Design the foot that joins a window brush to its tilting neck. Datum: centre of its underside, x along the brush, z up.

- It sits on a flat 2.5 mm tab, x ±57, y -24 to 32, over the plastic block.
- Two 4.8 x 25 mm screws at x ±39, y 0 pass through both; at least 15 mm must enter the block.
- The neck swings about an M6 bolt along y at z 25. Its fork is 30 mm wide with cheeks 12.9 mm apart, and is rounded to 15 mm radius below the bolt.
- Two rubber washers, 13 x 24 x 1.5 mm, go between the cheeks and this part. Slackened, the joint should keep a light drag.
- A keel in the fork's roof, 10 degrees to each side of upright, comes down to 14 mm from the bolt's axis. Swing must end 50 degrees each way.
- Loads: 60 N along y at z 73; 8.4 N m of twist about z.
- Wet; 6,000 a year.

The fork calls for an upright lug on a plate, moulded as one piece in PA6-GF30, which loses some strength when wet but keeps enough for these loads.

The lug is 12 mm thick. Seats 1 mm deep locate the washers and leave 10 + 2 × 1.5 = 13 mm over them, 0.1 mm more than the fork's gap, which gives the drag. Two horns beside the lug's round head have faces that point at the bolt, 60 degrees from upright. The keel takes 10, so swing ends at 50.

The lug is cored from below and above the bolt into a closed box, because a closed section resists twist. Where the seats thin its walls to 2.5 mm, 8.4 N m gives about 8 MPa. A 2.5 mm radius eases its root.

The plate is 103 x 32 mm and 6.5 mm thick, which leaves 16 mm of screw in the block. Its underside is ribbed under a 3 mm skin, with solid bosses round the screws.

The model, in FreeCAD:

```python
"""Base plate."""

from math import radians, tan

import FreeCAD as App
import Part
from FreeCAD import Vector

DRAFT, PIN_DRAFT = 1, 0.55
RIB = 2.5
SCREW_X, SCREW_D = 39, 4.8
PLATE_L, PLATE_W, PLATE_H, PLATE_R, NECK_WALL = 103, 32, 6.5, 6, 3
SWIVEL_H = 25
LINK_W = 30
LUG_T, LUG_R, LUG_WALL, LUG_ROOT_R = 12, 13.5, 3.5, 2.5
SWING = 50
KEEL = 10
WASHER_D = 24
WASHER_SUNK = 1
BOLT_HOLE = 6.3
SCREWS = [(-SCREW_X, 0), (SCREW_X, 0)]

X, Y, Z = Vector(1, 0, 0), Vector(0, 1, 0), Vector(0, 0, 1)


def prism(points, direction):
    return Part.Face(Part.makePolygon(points + points[:1])).extrude(direction)


def drafted_rect(length, width, radius, height, draft):
    inset = height * tan(radians(draft))
    x, y = length / 2 - radius, width / 2 - radius
    along = prism([
        Vector(-length / 2, -y, 0),
        Vector(length / 2, -y, 0),
        Vector(length / 2 - inset, -y, height),
        Vector(-length / 2 + inset, -y, height),
    ], Y * (2 * y))
    across = prism([
        Vector(-x, -width / 2, 0),
        Vector(-x, width / 2, 0),
        Vector(-x, width / 2 - inset, height),
        Vector(-x, -width / 2 + inset, height),
    ], X * (2 * x))
    corners = []
    for i, (sx, sy) in enumerate([(1, 1), (-1, 1), (-1, -1), (1, -1)]):
        corner = Part.makeCone(radius, radius - inset, height, Vector(), Z, 90)
        corner = corner.rotated(Vector(), Z, 90 * i)
        corners.append(corner.translated(Vector(sx * x, sy * y, 0)))
    return along.multiFuse([across] + corners).removeSplitter()


horn_z = SWIVEL_H + LINK_W / 2 / tan(radians(SWING + KEEL))  # the horns' faces point at the pivot
core_w, web = LUG_T - 2 * LUG_WALL, BOLT_HOLE / 2 + RIB

plate = drafted_rect(PLATE_L, PLATE_W, PLATE_R, PLATE_H, DRAFT)
plate = plate.makeFillet(0.8, [e for e in plate.Edges if e.CenterOfMass.z > PLATE_H - 0.01])

lug = prism([
    Vector(-LINK_W / 2 - 0.4, -LUG_T / 2, PLATE_H),
    Vector(LINK_W / 2 + 0.4, -LUG_T / 2, PLATE_H),
    Vector(LINK_W / 2, -LUG_T / 2, horn_z),
    Vector(0, -LUG_T / 2, SWIVEL_H),
    Vector(-LINK_W / 2, -LUG_T / 2, horn_z),
], Y * LUG_T)
lug = lug.fuse(Part.makeCylinder(LUG_R, LUG_T, Vector(0, -LUG_T / 2, SWIVEL_H), Y)).removeSplitter()
plate = plate.fuse(lug).removeSplitter()
root_edges = []
for edge in plate.Edges:
    c = edge.CenterOfMass
    if abs(c.x) < LINK_W / 2 + 1 and abs(c.y) < LUG_T / 2 + 1 and abs(c.z - PLATE_H) < 0.01:
        root_edges.append(edge)
plate = plate.makeFillet(LUG_ROOT_R, root_edges)

for side in (-1, 1):  # seats for the friction washers
    plate = plate.cut(
        Part.makeCylinder(
            WASHER_D / 2 + 0.2, WASHER_SUNK, Vector(0, -side * LUG_T / 2, SWIVEL_H), Y * side
        )
    )
plate = plate.cut(
    Part.makeCylinder(BOLT_HOLE / 2, LUG_T, Vector(0, -LUG_T / 2, SWIVEL_H), Y)
)

# ribbed underside
pocket_h = PLATE_H - NECK_WALL
pockets = drafted_rect(
    PLATE_L - 2 * NECK_WALL, PLATE_W - 2 * NECK_WALL, PLATE_R - NECK_WALL, pocket_h, DRAFT
)
# the ribs and bosses grow thicker towards the pocket floor
ribs = [
    drafted_rect(PLATE_L, 2, 0, pocket_h, -DRAFT),
    drafted_rect(LINK_W, LUG_T, 0, pocket_h, -DRAFT),
]
for i in range(4):
    rib = drafted_rect(2, PLATE_W, 0, pocket_h, -DRAFT)
    ribs.append(rib.translated(Vector(-SCREW_X + i * 2 * SCREW_X / 3, 0, 0)))
for x, y in SCREWS:
    boss_r = SCREW_D + 0.5
    ribs.append(
        Part.makeCone(boss_r, boss_r + pocket_h * tan(radians(DRAFT)), pocket_h, Vector(x, y, 0))
    )
for rib in ribs:
    pockets = pockets.cut(rib)
plate = plate.cut(pockets)

# The lug is a closed box: cored beside, below and above its bolt
for side in (-1, 1):
    core = drafted_rect(LINK_W / 2 - NECK_WALL - web, core_w, 1, SWIVEL_H + 4, PIN_DRAFT)
    plate = plate.cut(core.translated(Vector(side * (LINK_W / 2 - NECK_WALL + web) / 2, 0, 0)))
plate = plate.cut(drafted_rect(BOLT_HOLE, core_w, 1, SWIVEL_H - web, DRAFT))
core = drafted_rect(2 * web, core_w, 1, LUG_R - web - 0.5, DRAFT)
core = core.rotated(Vector(), X, 180)  # narrows downwards
plate = plate.cut(core.translated(Vector(0, 0, SWIVEL_H + LUG_R)))

for x, y in SCREWS:
    plate = plate.cut(Part.makeCylinder(SCREW_D / 2 + 0.2, 2 * PLATE_H, Vector(x, y, 0)))

result = plate.removeSplitter()
Part.show(result)
```
